- Sets a small wheel's bearing at the right distance from its plastic arm, on an M3 axle screw.
- Datum: the arm's outer face is z = 0; the wheel lies toward +z.
- Arm: 5 mm thick, with a 4.8 mm bore. An M3 nut fills the inner 2.4 mm of the thickness.
- Bearing: type 623, 3 mm bore, inner ring 5.2 mm across, near face at z = 7. Nothing may touch its outer ring or seals.
- The wheel's hub turns round this part with an 8 mm bore, from z = 0.6 up to the bearing.
- The part must stay in the arm when the wheel is off, and the wheel should hang on it while the screw is fitted.
- Loads: 16 N upward and 19 N sideways at the tyre, plus the screw's clamping force.
- 40 a year.

Clamping force has to run from nut to bearing through metal, or the plastic arm would creep and the screw loosen. The spacer therefore has a spigot 2.5 mm long that enters the arm and stops 0.1 mm short of the nut. The nut squeezes the arm by that 0.1 mm, then meets brass. At 4.84 mm the spigot presses into the 4.8 mm bore and stays there without the wheel.

Outside the arm, a 7 mm body gives a shoulder against the plastic and leaves 0.5 mm all round inside the hub. A cone then leads down to a 5 mm nose, 1.5 mm long, which bears on the 5.2 mm inner ring only. The cone also guides the hub on, so the wheel hangs there while the screw goes in.

It is turned from brass C360 bar, spigot outward, with the nose cut in a second set-up.

The model, in build123d:

```python
"""Axle spacer. Its spigot is pressed into the arm, whose face is z = 0; its nose bears on the bearing's inner ring only."""

from build123d import *

M3_CLEAR = 3.2
ARM_INNER = 24
ARM_OUTER = 29
EDGE = 0.2
NUT_T = 2.4
TRACK = 75
BEARING_Z = -1.5
SPACER_D, SPACER_NOSE_D, SPACER_NOSE_L, SPACER_CONE = 7, 5, 1.5, 1
SPACER_L = TRACK / 2 + BEARING_Z - ARM_OUTER
SPIGOT_D, SPIGOT_GRIP, SPIGOT_LEAD = 4.8, 0.04, 0.3
SPIGOT_L = ARM_OUTER - ARM_INNER - NUT_T - 0.1  # the nut squeezes the arm by the rest, then meets the spigot

step, spigot = SPACER_L - SPACER_NOSE_L, (SPIGOT_D + SPIGOT_GRIP) / 2
with BuildPart() as spacer:
    with BuildSketch(Plane.XZ):
        Polygon((M3_CLEAR / 2, -SPIGOT_L), (spigot - SPIGOT_LEAD, -SPIGOT_L), (spigot, SPIGOT_LEAD - SPIGOT_L), (spigot, 0),
                (SPACER_D / 2, 0), (SPACER_D / 2, step - SPACER_CONE), (SPACER_NOSE_D / 2, step),
                (SPACER_NOSE_D / 2, SPACER_L - EDGE), (SPACER_NOSE_D / 2 - EDGE, SPACER_L), (M3_CLEAR / 2, SPACER_L), align=None)
    revolve(axis=Axis.Z)

result = spacer.part
```
